With the boom low, rollback of the bucket has to end on steel, not on the cylinder's piston. On each arm the bucket's adapter has two cheeks, 12.7 mm thick and 119.5 mm apart. They straddle the two toe plates of the boom. We want one piece that joins the cheeks and acts as the stop.

Datum is the toe pin, with the bucket level. The stop face must lie 55 mm ahead of the pin's centre, leaning forward 18° from vertical. After 44° of rollback it meets the toe plates' straight front edges. Those plates are 12.7 mm thick, with outer faces 57.15 mm from the arm's middle.

At that point the cylinder still turns the adapter with 7 kN m. The front link's eye, 48 mm in radius, turns about a pin 210 mm ahead and 220 mm up. Two per loader, 400 a year.

An angle section does both jobs: one leg is the stop face, and the other stiffens it. Stock 50.8 × 50.8 × 9.53 mm angle in S355 only has to be sawn to length. Its root has a fillet of about 7 mm, its legs may run 2 mm long and 0.75 mm thick, and one may lean 1 mm out of square at its end. Openings that follow a sharp section with 0.15 mm to spare would keep it out of the cheeks. So the cheeks' designer is asked for an 8 mm chamfer across the openings' root corner, and for more room: 2 mm at both legs' ends and at the stiffening leg's inner face, and 1 mm at that leg's outer face and at the stop leg's inner face. Only the side against the stop face stays, as it places the stop.

The stop leg lies 75 to 126 mm from the toe pin, measured along its face. At its middle, 7 kN m becomes about 70 kN. It lands flat on two 12.7 mm edges over 50.8 mm, which gives 54 MPa. Nearer the pin the force would grow.

The toe plates' outer faces are only 2.6 mm from the cheeks, so the force goes almost straight into the cheeks and hardly bends the angle.

It is 148.9 mm long. The cheeks measure 144.9 mm over their outer faces, so the angle passes through both and stands out 2 mm at each end for an outside weld.

The part in CadQuery (millimetres):

```python
"""Cheek tie.

The origin is not the toe pin but the angle's outer corner, at the middle of its length.
It lies 75 mm up the stop face from the point square to the pin.
x runs up the stop face (y = 0), y ahead from it, and z across the loader.
"""

import cadquery as cq

MEDIUM = 9.53
HEAVY = 12.7
FORK = 119.5
FORK_OUT = FORK / 2 + HEAVY
TIE_W = 50.8
ROOT_R = 7  # fillet of the rolled angle
t = 2 * (FORK_OUT + 2)

result = (
    cq.Workplane("XY")
    .polyline([(0, 0), (TIE_W, 0), (TIE_W, MEDIUM), (MEDIUM, MEDIUM), (MEDIUM, TIE_W), (0, TIE_W)])
    .close()
    .extrude(t / 2, both=True)
    .edges(cq.selectors.BoxSelector((MEDIUM - 1, MEDIUM - 1, -t), (MEDIUM + 1, MEDIUM + 1, t)))  # the root
    .fillet(ROOT_R)
)
```
